A cat toy's body hangs between two wheels; this part closes it from above, guards the wheels and carries a wand. Datum: middle of the axle, x forward, y along the axle, z up; mm.

- Lower shell: meets at z 0, radius 27.4 at mid-body. Its lip is 1.2 high, 0.88 to 1.6 under the face. Its screw posts end at (±16.5, ±12, 9.6); 2 × 8 screws come up 6.4 beyond.
- Tyres: 65 across, |y| 24 to 45.
- Gearbox flanges: |y| 16 to 17.5, each with a top notch 1.5 wide, floor z 25, which carries the body's weight.
- Wand: foot 7 across on z 27.4. Spigot 3.4 × 12.2; lugs 1.4 and 2.2 wide, radius 2.6 from 2.4 down, 3.1 from 10 down. A quarter turn, clockwise from above, lead 2, ends with the narrow lug at heading 245°; it must click.
- Button 10.2 across in front, with a flange 11.8 wide × 11.2 high at x 23.7 to 24.9 and 0.5 of travel; USB-C plug 12.35 × 6.5 behind, both at z 0.
- 100,000 yearly; 0.8 m drops.

Fenders, body and wand socket can all leave a mould along z, so they're one ABS moulding with a 1.6 mm wall. That saves joints at the fenders, which land first in many falls.

- The fenders clear the tread by about 3 mm. Their outer edges are rounded by 0.6 mm.
- Under the wand, a pad 2.4 mm thick has a 3.52 mm bore and two unequal slots, so the wand enters one way only. Two ramps under the pad draw the lugs tight.
- A rib stops the wide lug. Two leaves, each 1.2 × 4.4 mm in section, spring 0.3 mm and click behind the lugs' noses.
- One rib stands in each flange's notch, 0.1 mm above its floor, and takes the weight. Pairs of ribs with lead-ins find the flange's two faces as the shell comes down.
- Four 4.2 mm bosses meet the lower posts.
- Six studs and a shallow groove decorate each fender. The studs are 0.6 mm high, which gives the first and last of each row 3° of draft along z. At 1.0 mm these would undercut the draw by 0.04 mm and scuff.

The part in build123d (millimetres):

```python
"""Upper shell."""

import functools
import itertools
import math
from build123d import *

wall = 1.6
draft, rib_draft, lead_in = 1.0, 0.6, 0.3
belt_r = 27.4
crease, shoulder, crown, brim = (26.3, 10.7), (36.7, 25.6), (37.3, 35), (34.2, 52)  # (radius, y) of the body's outline
crease_blend, shoulder_blend = 2, 8
body_end = 19.6
fender_low, fender_out, fender_corners, fender_edge = 16.2, 46.5, (5, 12), 0.6
stud_y, stud_pitch, stud_count, stud_ball, stud_high = 32, 17, 6, 2.3, 0.6  # so low that the end studs of each row keep their draft
panel_y, panel_half, panel_wide, groove_wide, groove_deep = 32.3, 30.6, 14, 1.0, 0.35
flare_groove = (20.8, 4, 26)  # y, and from x to x
scoop_y, scoop_size, scoop_deep = 16.8, (7.4, 11), 0.6  # on top of each flare, beside the wand
lip_high, lip_half = 1.2, 15.5
button_d, button_flange, button_seat = 10.2, (11.8, 11.2), 24.9
key_gap, key_travel = 0.3, 0.2  # every key stands clear of its switch, so that no scatter holds it pressed
key_stroke = key_gap + key_travel
button_back, button_play, button_spare = button_seat - 1.2, 0.12, 0.3  # its stops stand that far past the click
usb_mouth, usb_window, port_half = -26.3, (9.4, 3.7), 7.4  # USB-C receptacle
usb_recess, usb_corner = (12.8, 7), 0.6  # for the largest USB-C overmould, 12.35 by 6.5
screw_pilot = 1.6
boss_d = 4.2
shell_screws = [(sx * 16.5, sy * 12) for sx in (1, -1) for sy in (1, -1)]
post_top = 9.6
stop_rib_x, stop_rib_z, rib_thick, key_notch = 8, 24.3, 1.2, (1.5, 25)  # the notch in a gear case's flange: its width and floor
rib_lead_in = (0.9, 1.3)
board_z = -2.6
flange_z = 16
floor_z = 17.5
wand_heading = 245
foot_d = 7
spigot_d, spigot_long, lug_deep, lug_r, lug_widths, thread_lead, thread_land = 3.4, 12.2, 2.4, 2.6, (1.4, 2.2), 2, 25
nose_r = 3.1
socket_d = 10.8
socket_play = 0.06
leaf_size, leaf_gap, leaf_bend, leaf_flanks = (1.2, 4.4), 0.2, 0.3, (55, 30)  # flanks: to undo, to screw in


def tan(degrees):
    return math.tan(math.radians(degrees))


def polar(r, degrees):
    return r * math.cos(math.radians(degrees)), r * math.sin(math.radians(degrees))


def post(at, d, root, tip, lean=rib_draft):
    """A round post or core pin along z, d across at its tip, which widens toward its root."""
    high = abs(tip - root)
    return Solid.make_cone(d / 2 + high * tan(lean), d / 2, high, Plane((*at, root), z_dir=(0, 0, tip - root)))


def bore(at, d, mouth, floor, lean=0.0):
    """A hole along z, d across at its floor, with a lead-in at its mouth."""
    r, inward = d / 2 + abs(floor - mouth) * tan(lean), math.copysign(lead_in, floor - mouth)
    rim = [(0, mouth), (r + lead_in, mouth), (r, mouth + inward), (d / 2, floor), (0, floor)]
    return Solid.revolve(Face(Wire.make_polygon([(x, 0, z) for x, z in rim])), 360, Axis.Z).translate((*at, 0))


def pilots(places, mouth, deep):
    """Drafted holes for the thread-forming screws."""
    return [bore(at, screw_pilot - 0.1, mouth, mouth + deep, rib_draft) for at in places]


def prism(outline, root, tip, lean=rib_draft):
    """A convex outline drawn along z from its root, where it has its size, narrowing toward its tip."""
    face = outline.face().translate((0, 0, root))
    face = face if face.normal_at().Z * (tip - root) > 0 else -face
    return Solid.extrude_taper(face, (0, 0, tip - root), lean)


def fin(at, size, root, tip, lean=0.5):
    """A rib along z that has its size at its tip, and widens toward its root."""
    return prism(oblong(at, grown(size, abs(tip - root) * tan(lean))), root, tip, lean)


def oblong(at, size, corner=0.0):
    with BuildSketch() as sketch, Locations(at):
        if corner >= min(size) / 2:
            SlotOverall(*size)
        elif corner:
            RectangleRounded(*size, corner)
        else:
            Rectangle(*size)
    return sketch.sketch


def grown(size, by):
    return size[0] + 2 * by, size[1] + 2 * by


def edges_on(part, *solids):
    """The edges of a part that lie on the faces of all these solids."""
    shells = [Compound(solid.shells()) for solid in solids]
    return part.edges().filter_by(lambda e: all(shell.distance_to(e @ 0.5) < 0.001 for shell in shells))


@functools.cache
def skin_outline(inset=0.0):
    """Half the body's section through the axle: the belt, two flares and two fenders."""
    other = lambda p: (p[0], -p[1])
    with BuildSketch() as sketch:
        with BuildLine():
            ThreePointArc(other(crease), (belt_r, 0), crease)
            for flip in (other, tuple):
                Line(flip(crease), flip(shoulder))
                ThreePointArc(flip(shoulder), flip(crown), flip(brim))
            Polyline(brim, (-10, brim[1]), (-10, -brim[1]), other(brim))
        make_face()
        for corner, radius in ((crease, crease_blend), (shoulder, shoulder_blend)):
            fillet(sketch.vertices().filter_by(lambda v: abs(abs(v.Y) - corner[1]) < 0.01), radius)
        if inset:
            offset(amount=-inset, kind=Kind.INTERSECTION)
        split(bisect_by=Plane.YZ, keep=Keep.TOP)
    smooth = lambda e: Edge.make_spline([e @ (k / 8) for k in range(9)], [e % 0, e % 1])
    return Face(Wire([smooth(e) if e.geom_type == GeomType.CIRCLE else e for e in sketch.edges()]))


@functools.cache
def skin(side, inset=0.0):
    """The solid body above (1) or below (-1) the axle, that far under its outer face."""
    return Solid.revolve(skin_outline(inset), 180, Axis((0, 0, 0), (0, -side, 0)))


@functools.cache
def wheel_arches():
    """What is cut from the upper shell's two ends to leave the fenders."""
    with BuildPart() as part:
        with BuildSketch(Plane.YZ) as sketch:
            Polygon((body_end - 0.1, -1), (70, -1), (70, 50), (fender_out + 0.8, 50), (fender_out - 2, fender_low), (body_end + 1.8, fender_low), align=None)
            for k, radius in zip((0, -1), fender_corners):
                fillet(sketch.vertices().filter_by(lambda v: abs(v.Y - fender_low) < 0.01).sort_by(Axis.X)[k], radius)
        extrude(amount=70, both=True)
        mirror(about=Plane.XZ)
    return part.part


@functools.cache
def shell_windows(out=30):
    """The button's hole in front and the charging port behind, each split by the seam."""
    with BuildPart() as part:
        with BuildSketch(Plane.YZ.offset(button_back)):
            Circle(button_d / 2 + button_play)
        extrude(amount=out - button_back)
        with BuildSketch(Plane.YZ.offset(-button_back)):
            SlotOverall(*usb_window)
        extrude(amount=button_back - out)
        with BuildSketch(Plane.YZ.offset(usb_mouth - 0.1)):
            RectangleRounded(*usb_recess, usb_corner)
        extrude(amount=-usb_mouth + 0.1 - out)
    return part.part


def port_wall(root):
    """What thickens a shell's wall behind the charging port's recess."""
    return prism(oblong((usb_mouth, 0), (1.8, 2 * port_half)), root, 0)


def lap(outer, inner, half, high, port):
    """The strip of the seam between two depths under the skin, standing up from it. It stops short of the charging port."""
    with BuildPart() as part:
        with BuildSketch():
            add(skin_outline(outer))
            add(skin_outline(inner), mode=Mode.SUBTRACT)
            with Locations((25, 0)):
                Rectangle(30, 2 * half, mode=Mode.INTERSECT)
        extrude(amount=high, dir=(0, 0, 1))
        mirror(about=Plane.YZ)
        with Locations((usb_mouth, 0)):
            Box(10, 2 * port, 10, mode=Mode.SUBTRACT)
    return part.part


def button_stops(side):
    """Two cheeks beside the button's flange and two stops behind its corners, alike in the upper (1) and the lower (-1) shell."""
    cheek, stop, root, tip = button_flange[0] / 2 + 0.2, button_back - key_stroke - button_spare, side * 15, -side * board_z
    ribs = [((stop + 1.3, cheek + rib_thick / 2), (5, rib_thick)), ((stop - rib_thick / 2, cheek - 0.5), (rib_thick, 3))]
    return [fin((x, sy * y), size, root, tip) for (x, y), size in ribs for sy in (1, -1)]


def across_flange(points, start, end):
    """An outline (y, z) at the left gear case's flange, drawn along x, and its like on the right."""
    with BuildPart() as part:
        with BuildSketch(Plane.YZ.offset(start)):
            Polygon(*points, align=None)
        extrude(amount=end - start, dir=(1, 0, 0))
        mirror(about=Plane.XZ)
    return part.part


def stop_ribs():
    """Ribs of the upper shell: with a lead-in on both faces of each gear case's flange, and one in its notch that takes the weight."""
    (wide, high), near, far = rib_lead_in, flange_z - 0.1, floor_z + 0.1
    with BuildPart() as part:
        for (a, b), sx, sy in itertools.product(((near - 4, near), (far, far + 2)), (1, -1), (1, -1)):
            add(prism(oblong((sx * stop_rib_x, sy * (a + b) / 2), (rib_thick, b - a)), stop_rib_z + 6.3, stop_rib_z, 0.5))
        add(across_flange([(near - wide, stop_rib_z), (far + wide, stop_rib_z), (far, stop_rib_z + high), (near, stop_rib_z + high)], -10, 10), mode=Mode.SUBTRACT)
        add([prism(oblong((0, sy * (flange_z + 1)), (rib_thick, 5)), key_notch[1] + 6.1, key_notch[1] + 0.1, 0.5) for sy in (1, -1)])
    return part.part


def lug_slots():
    """The wand's way in, at its seat: the spigot's bore and a slot for each lug, a quarter turn back from its heading."""
    with BuildPart() as part:
        with BuildSketch(Plane.XY.offset(belt_r)):
            for wide, way in zip(lug_widths, (Align.MIN, Align.MAX)):
                Rectangle(wide + 0.25, nose_r + 1, align=(Align.CENTER, way))
            Circle(nose_r + 0.1, mode=Mode.INTERSECT)
        extrude(amount=-lug_deep)
        add(bore((0, 0), spigot_d + 2 * socket_play, belt_r, belt_r - lug_deep))
    return part.part.rotate(Axis.Z, wand_heading)


def thread_ramps():
    """The two starts of the wand's thread, right-handed, cut into the underside of its seat. Each ends in a flat land."""
    inner, outer, low = spigot_d / 2 - 0.2, lug_r + 0.15, belt_r - lug_deep
    section = Face(Wire.make_polygon([(inner, 0, low), (outer, 0, low), (outer, 0, low - 1), (inner, 0, low - 1)]))
    ramp = Solid.sweep(section, Edge.make_helix(thread_lead, thread_lead * (90 - thread_land) / 360, outer, (0, 0, low)), is_frenet=True)
    return [ramp.rotate(Axis.Z, wand_heading + thread_land + 180 * k) for k in range(2)]


def wand_catch():
    """Under the wand's seat: a stop for the wide lug, and two leaves with a ridge each. They click behind the lugs' noses,
    and with the thread's wedge hold about 0.1 N m, more than the rod can twist."""
    root, tip, face, crest, land = belt_r - lug_deep + 0.6, belt_r - spigot_long + 0.2, nose_r + leaf_gap, nose_r - leaf_bend, 0.1
    back, ahead = ((face + 0.3 - crest) / tan(flank) + land for flank in leaf_flanks)
    with BuildSketch() as ridge:
        Polygon((crest, land), (crest, -land), (face + 0.3, -back), (face + 0.3, ahead), align=None)
        offset(amount=(root - tip) * tan(0.5), kind=Kind.INTERSECTION)
    with BuildPart() as part:
        for k, wide in enumerate(lug_widths):
            behind = math.degrees(math.asin(wide / 2 / nose_r) + (land + leaf_bend / tan(leaf_flanks[0]) + 0.03) / nose_r)
            with Locations(Rot(0, 0, 180 * k + behind)):
                add([fin((face + leaf_size[0] / 2, 0), leaf_size, root, tip), prism(ridge.sketch, root, tip, 0.5)])
        add(fin((-lug_r - 0.2, (lug_widths[1] + rib_thick) / 2 + 0.03), (1.8, rib_thick), root, belt_r - lug_deep - 1.8))
    return part.part.rotate(Axis.Z, wand_heading)


def flare_scoops():
    """A shallow oval hollow on top of each flare."""
    slope = (shoulder[0] - crease[0]) / (shoulder[1] - crease[1])
    r, along = crease[0] + slope * (scoop_y - crease[1]), Vector(0, 1, slope).normalized()
    out = Vector(1, 0, 0).cross(along)
    cutter_r = 1 / (2 * scoop_deep / (scoop_size[0] / 2) ** 2 - along.Y / r)
    with BuildPart() as part:
        with BuildSketch(Plane(Vector(0, scoop_y, r) + out * (cutter_r - scoop_deep), x_dir=along, z_dir=out)) as section:
            Ellipse(scoop_size[1] / 2 / math.sqrt(1 - (1 - scoop_deep / cutter_r) ** 2), cutter_r)
            split(bisect_by=Plane.XZ)
        revolve(axis=Axis(section.workplanes[0].origin, along))
        mirror(about=Plane.XZ)
    return part.part


def fender_grooves():
    """The groove round each studded panel and two short ones on each flare, as seen from above."""
    y, start, end = flare_groove
    with BuildSketch() as sketch:
        for grow, mode in ((groove_wide / 2, Mode.ADD), (-groove_wide / 2, Mode.SUBTRACT)):
            with BuildSketch(mode=mode):
                straight, round_end = panel_half - 6, 6 + grow * 0.7
                with Locations((0, panel_y)):
                    Rectangle(2 * straight, panel_wide + 2 * grow)
                with Locations((straight, panel_y), (-straight, panel_y)):
                    Ellipse(round_end, panel_wide / 2 + grow)
        with Locations(((start + end) / 2, y), (-(start + end) / 2, y)):
            SlotOverall(end - start, groove_wide * 0.8)
        mirror(about=Plane.XZ)
    return sketch.sketch


with BuildPart() as part:
    add(skin(1))
    add(skin(1, wall), mode=Mode.SUBTRACT)
    add(wheel_arches(), mode=Mode.SUBTRACT)
    fillet(edges_on(part, skin(1), wheel_arches()).filter_by(lambda e: (e @ 0.5).Z > 0.1), fender_edge)
    with BuildPart(mode=Mode.SUBTRACT):
        extrude(fender_grooves(), 45, dir=(0, 0, 1))
        add(skin(1, groove_deep), mode=Mode.SUBTRACT)
    for k in range(stud_count):
        z, x = polar(crown[0] + stud_high - stud_ball, (k - (stud_count - 1) / 2) * stud_pitch)
        for y in (stud_y, -stud_y):
            add(Solid.make_sphere(stud_ball, Plane((x, y, z), z_dir=(x, 0, z)), 15, 90))
    add(flare_scoops(), mode=Mode.SUBTRACT)
    with BuildPart():  # bosses, ribs and the pad under the wand
        add([post(at, boss_d, 26, post_top) for at in shell_screws])
        add([stop_ribs(), *button_stops(1), port_wall(6)])
        add(post((0, 0), socket_d, belt_r, belt_r - lug_deep, draft))
        add(skin(1, wall / 2), mode=Mode.INTERSECT)
    add(post((0, 0), foot_d + 0.4, belt_r - 1, belt_r, 20))  # the wand's seat
    add([lug_slots(), *thread_ramps()], mode=Mode.SUBTRACT)
    add(wand_catch())
    add(pilots(shell_screws, post_top, 9.3), mode=Mode.SUBTRACT)
    add(lap(wall / 2, wall + 0.5, lip_half + 0.2, lip_high + 0.15, port_half + 0.2), mode=Mode.SUBTRACT)
    add(shell_windows(), mode=Mode.SUBTRACT)

result = part.part
```
